Where the coil heads of a 400 V motor overlap, this part keeps one phase's wires off the next. The inner head's outer face is 37.6 mm high and follows two arcs that meet smoothly; with the motor's axis as origin, one has 72.7 mm radius about (8.5, 4.9) mm and the other 82.5 mm about (0, 9.8) mm, and they change over at −30°, each angle being taken about its own arc's centre. The next head covers that face from −100° to 21°, with a gap of only 0.8 mm, which narrows beyond −90° to 0.6 mm at −100° and, where the arc runs on past the inner head, to 0.4 mm at −105°; the winding is laced and varnished afterwards, runs at about 95 °C and trips at 150 °C, and 72,000 pieces a year are needed.

The piece has to insulate within a gap of 0.8 mm, and less at one end, and slide in after the coils are in place. Polyester film of 0.35 mm takes less than half the gap over most of its length, and is stiff enough to push in from the end by hand. At −100° it takes more than half, and at its −105° end it clears the next head by only 0.07 mm, but there the inner head has ended and the film can give inward. It keeps its shape at the trip temperature, and the varnish then bonds it.

It is a plain strip, as high as the coil head, so it covers the whole face and does not stand above it where the lacing passes. It runs from −105° to 30°. That is 5° past the overlap at one end and 9° at the other, or about 6 and 13 mm, so that no wire can touch round the edge.

At 72,000 a year it is cut on a steel-rule die, with almost no waste. It is then curled hot to the two radii, 72.7 and 82.5 mm, so it lies against the head without being held.

The part in FreeCAD (millimetres):

```python
"""Phase separator. A strip of film round the outside of a group's head, wherever the next group laps it. The origin lies on the motor's axis."""

import math
import FreeCAD as App
import Part
from FreeCAD import Vector

PHASE_ANGLES = {"U": 120, "V": 240, "W": 0}  # the field turns anticlockwise, seen from above
COILS = 3
GROUP_PITCH = 180 // len(PHASE_ANGLES)
COIL_W = 9
COIL_H = 12
COIL_PITCH = 12.8
COIL_R, COIL_LAP = 78, 9.8  # the six groups' heads lap like shingles: each winds outward by so much in a group's pitch, so that all phases are alike
COIL_HEAD_H = (COILS - 1) * COIL_PITCH + COIL_H
SEPARATOR_T, SEPARATOR_REACH = 0.35, 105  # in degrees from the middle of a group, past its inner end


def polar(radius, angle):
    return Vector(radius * math.cos(math.radians(angle)), radius * math.sin(math.radians(angle)), 0)


def sector(inner, outer, start, end):
    """A piece of a ring, between two radii and two angles."""
    rim = Part.makeCircle(outer, Vector(0, 0, 0), Vector(0, 0, 1), start, end)
    bore = Part.makeCircle(inner, Vector(0, 0, 0), Vector(0, 0, 1), start, end)
    first = Part.makeLine(polar(inner, start), polar(outer, start))
    last = Part.makeLine(polar(outer, end), polar(inner, end))
    return Part.Face(Part.Wire([rim, last, bore, first]))


def head_arcs(start, end):
    """A group's head winds outward in three arcs, each concentric with those of the groups that it laps: centre, radius and two angles."""
    limits = (start, -GROUP_PITCH / 2, GROUP_PITCH / 2, end)
    return [(polar(COIL_LAP, 90 + k * GROUP_PITCH), COIL_R + k * COIL_LAP, *limits[k + 1:k + 3]) for k in (-1, 0, 1)]


SEPARATOR_ARCS = head_arcs(-SEPARATOR_REACH, SEPARATOR_REACH)[:-1]

strips = []
for centre, radius, start, end in SEPARATOR_ARCS:
    inner = radius + COIL_W / 2
    profile = sector(inner, inner + SEPARATOR_T, start, end).translated(centre)
    strips.append(profile.extrude(Vector(0, 0, COIL_HEAD_H)))
separator = strips[0].fuse(strips[1]).removeSplitter()

result = separator
Part.show(result)
```
